An aileron must swing on a small drone's wing without a gap that leaks air from below to above.

- The hinge line lies in the upper surface, is straight and 503 mm long.
- The wing's upper skin, 1 mm ABS, ends 0.6 mm ahead of the line. The aileron's top skin, 0.5 mm ABS, begins 0.6 mm behind it and runs from 1.5 to 501.5 mm along it.
- Travel: 20 degrees each way, moving throughout every flight.
- Worst load: 40 N across the hinge, when the servo stalls.
- No play that could start flutter, and almost no friction.
- Nothing may stand more than 0.5 mm above the surface.
- Sun, rain and dust; no lubrication.
- Two to an aircraft, 300 a year.

Pinned hinges would leave the slot open, add play and stand out of thin skins. One flexible strip along the whole line is hinge and seal at once, with nothing to wear loose. I take aramid cloth, which stands repeated folding, and cut it by laser.

Bare cloth would miss two needs: months of strong sun rob aramid of much of its strength, and air seeps through the weave. So I take 0.25 mm cloth and have it coated, before it is cut, with 0.05 mm of flexible, opaque white, UV-stable polyurethane on its upper face. The program draws cloth and coat as one piece. The lower face stays bare for the glue.

With its coat the strip is 0.3 mm thick, so it stays within the 0.5 mm allowed even with its glue. Only the 1.2 mm between the two skins bends. At 20 degrees that is a radius of about 3.4 mm, easy for a thin cloth.

The strip is 18 mm wide, which gives 8.4 mm of glue on each skin. Over 495 mm that is about 4,150 mm² a side, so 40 N means only 0.01 MPa on average.

Its length of 495 mm stops 4 mm short of each end of the hinge line, inside the aileron's ends, so no loose cloth hangs over. The corners are rounded by 1 mm, because a sharp corner is where such a strip starts to peel.

The part in CadQuery (millimetres):

```python
"""Aileron hinge: x runs along the hinge line from its middle, y across it, and z up from the glued face."""

import math
import cadquery as cq

# the wing panel: x from its root, y from the root's leading edge
LENGTH = 1023
ROOT_CHORD, END_CHORD = 268, 183
SWEEP = 58  # the leading edge's set-back at the end
FLAP = 520  # the control surface runs from here to the end
HINGE = 0.76  # share of the chord
STRIP_W, STRIP_T = 18, 0.3  # aramid hinge: 0.25 of cloth under a 0.05 coat of white polyurethane


def planform(x):
    """Leading edge and chord at x."""
    share = x / LENGTH
    return SWEEP * share, ROOT_CHORD + (END_CHORD - ROOT_CHORD) * share


def hinge_length():
    """Length of the hinge line in plan."""
    start, end = (lead + chord * HINGE for lead, chord in (planform(FLAP), planform(LENGTH)))
    return math.hypot(LENGTH - FLAP, end - start)


strip = (
    cq.Workplane("XY")
    .box(round(hinge_length()) - 8, STRIP_W, STRIP_T, centered=(True, True, False))
    .edges("|Z")
    .fillet(1)
)

result = strip
```
